- What it does: carries the bearings at the end of a robot's drive link. All positions are from the link's middle plane.
- Bearings: two taper roller bearings, bore 40, their cones from 4 to 23 mm on each side. A loose spacer lies between them.
- Supports: on each side a sleeve with a 40.05 bore from 23 to 51 mm. Its floor at 51 has an 11 mm hole. The sleeves are held from 39 to 62 mm.
- The sleeves must be drawn inward until they clamp the cones.
- Load: 44 kN across the pin at the drive's peak; up to 200 kN once in an overrun, followed by inspection.
- Yearly quantity: 800.

The cones must not creep on the pin, so it is ground to 40.01 mm for a light press. It still slides into the sleeves with 0.04 mm of play.

It is 101.6 mm long, 0.4 mm less than the distance between the two floors. One end is drawn onto its floor; at the other the gap remains, so that the screw's pull clamps the cones and not the pin. Both ends have an M10 thread, 22 mm deep, which also serves to draw the pin in.

Each bearing passes on half the load, 37 mm from the middle of its support. At 44 kN that gives 22 kN × 37 mm / 6,283 mm³ = 130 MPa. At 200 kN it is near 600 MPa, which calls for 42CrMo4 in its tempered state, with a yield of about 650 MPa. The pin is turned and tapped before grinding.

The model, in CadQuery:

```python
"""Link pin."""

import cadquery as cq

PITCH = {3: 0.5, 4: 0.7, 5: 0.8, 6: 1, 8: 1.25, 10: 1.5, 12: 1.75, 16: 2, 20: 2.5}
EDGE = 0.5
JOURNAL = 0.01
DRAW = 0.2

LINK_BEARING = (40, 68, 19, 19, 14.5)
PIN_HALF = 51
START = 2 * DRAW - PIN_HALF


def tapped(m, depth):
    """Cutter for a blind tapped hole, mouth at the origin. Threads stand at their major diameter."""
    r = m / 2
    core = r - PITCH[m] / 2
    floor = depth + 2.5 * PITCH[m]
    return (
        cq.Workplane("XZ")
        .polyline([(0, 0.2), (r, 0.2), (r, -depth), (core, -depth), (core, -floor), (0, -floor - 0.6 * core)])
        .close()
        .revolve(360, (0, 0, 0), (0, 1, 0))
    )


hole = tapped(10, 22)

result = (
    cq.Workplane("XY", origin=(0, 0, START))
    .circle((LINK_BEARING[0] + JOURNAL) / 2)
    .extrude(PIN_HALF - START)
    .faces("<Z or >Z")
    .edges()
    .chamfer(EDGE)
    .cut(hole.translate((0, 0, PIN_HALF)))
    .cut(hole.rotate((0, 0, 0), (1, 0, 0), 180).translate((0, 0, START)))
)
```
